- Anchors a bendable arm in the nose of a small sealed housing, and lets a turning cable through without letting fluid in.
- Datum: the mouth, at the housing's front face; x inward.
- Arm: stainless gooseneck, 2.5 mm across, bonded in from the front. It passes on up to 30 N mm of bending and 50 N mm of twist.
- Cable: 0.6 mm, turning on the axis.
- Housing: two halves close round the part; their nose is 9.8 mm across.
- Coupler: turns with the cable; a skirt of 3.2 mm bore runs over the part's inner end, from x = 4.1 to a floor at x = 6.3. An O-ring of 1.5 × 1 mm seals between them.
- Blood and saline outside. 1,500 a year.

Every surface is round about one axis, so the cup is turned from stainless 303 bar in one chucking, mouth outward.

The arm's seat is 2.55 mm wide and 2.8 mm deep. Twist loads the bond with 50 / 1.25 = 40 N over π × 2.5 × 2.8 = 22 mm², about 1.8 MPa. A 5 mm flange, 1.3 mm thick, sits between the housing's halves, so a pull on the cup is held by shape as well as glue.

Behind it a 3.05 mm spigot enters the skirt with 0.075 mm of room all round and ends 0.2 mm short of its floor. The O-ring's groove is 1.3 mm wide with a 1.6 mm root. That leaves 0.8 mm for the 1 mm ring, a squeeze of 20 %. The cable's way is 0.8 mm, which keeps 0.4 mm of wall under the groove.

The part in CadQuery (millimetres):

```python
"""Root cup, drawn about Z: its mouth is at z = 0, and z runs inward as the brief's x."""

import cadquery as cq

SEAL_X = 5
SEAL_ROOT_D = 1.6
SEAL_GROOVE = 1.3
ARM_D = 2.5
ARM_SEAT_D = ARM_D + 0.05
CUP_D, CUP_LENGTH, CUP_DEPTH, CUP_FLANGE_D, CUP_FLANGE_X, SPIGOT_D, CUP_WAY = 3.8, 6.1, 2.8, 5, (1.7, 3), 3.05, 0.8


def turned(outline):
    """A solid of revolution about Z from points (radius, z)."""
    return cq.Workplane("XZ").polyline(outline).close().revolve(360, (0, 0), (0, 1))


def seat_outline(mouth, depth, way, bore):
    """Bore for the gooseneck's end, then the way for the torque cable; from the mouth inward."""
    r, cone = ARM_SEAT_D / 2, 0.3 * (ARM_SEAT_D - bore)
    return [(r + 0.1, mouth), (r, mouth + way * 0.1), (r, mouth + way * depth), (bore / 2, mouth + way * (depth + cone))]


def groove_outline(r, root_d, middle, width):
    return [(r, middle - width / 2), (root_d / 2, middle - width / 2), (root_d / 2, middle + width / 2), (r, middle + width / 2)]


r, flange, spigot, (front, rear) = CUP_D / 2, CUP_FLANGE_D / 2, SPIGOT_D / 2, CUP_FLANGE_X

result = turned([
    *seat_outline(0, CUP_DEPTH, 1, CUP_WAY),
    (CUP_WAY / 2, CUP_LENGTH),
    (spigot - 0.2, CUP_LENGTH),
    (spigot, CUP_LENGTH - 0.2),
    *groove_outline(spigot, SEAL_ROOT_D, SEAL_X, SEAL_GROOVE)[::-1],
    (spigot, rear),
    (flange, rear),
    (flange, front),
    (r, front),
    (r, 0.2),
    (r - 0.2, 0),
])
```
